- Job: seals a lift-out dust bin to the fan inlet of a cleaning robot.
- Datum: inlet axis, at the shoulder round the inlet; sizes in mm.
- Inlet: a spigot of 14 radius, standing 3 above the shoulder. The shoulder reaches out to radius 15.7.
- Bin: a round socket of 16.1 radius comes down over the spigot. Its mouth flares to 17.2 over the last 1, below the shoulder's level.
- Pressure difference about 200 Pa, with fine dust.
- The bin is lifted out and put back at every emptying. It has only its own weight to seat it, and the seal must not push it up.
- Stays on the inlet when the bin leaves.
- 200,000 a year.

A flat gasket under the bin would have to be pressed by its weight, and would push back at the lid. This one seals sideways instead: a ring round the spigot, over which the socket slides.

The gap between spigot and socket is 2.1. A foam ring 3 wide fills it with 30 per cent of squeeze, enough to follow small errors in roundness, and 200 Pa asks for no more. That makes it 28 inside and 34 outside. The flare starts at 17.2 radius, just outside the foam's 17, so it gathers the ring in without catching it.

It is 3 thick, as tall as the spigot. Self-adhesive sheet holds it to the shoulder when the bin is pulled off.

Two round cuts of a steel-rule die make it from sheet. A moulded seal would need its own tool and do no better here.

The model, in build123d:

```python
"""Fan gasket. Soft self-adhesive foam round the inlet's spigot, drawn free."""

from build123d import *

ADD = Mode.ADD
SPIGOT_R = 14
GASKET_T = 3
GASKET_R = SPIGOT_R + GASKET_T


def prism(shape, start, end, draft=0, mode=ADD):
    """Extrudes a sketch from one height to another; with draft it narrows toward the end."""
    faces = [Pos(0, 0, start) * (f if (f.normal_at().Z > 0) == (end > start) else -f) for f in shape.faces()]
    return extrude(faces, abs(end - start), taper=draft, mode=mode)


def disc(at, r):
    with BuildSketch() as sketch, Locations(at):
        Circle(r)
    return sketch.sketch


with BuildPart() as gasket:
    prism(disc((0, 0), GASKET_R) - disc((0, 0), SPIGOT_R), 0, GASKET_T)

result = gasket.part
```
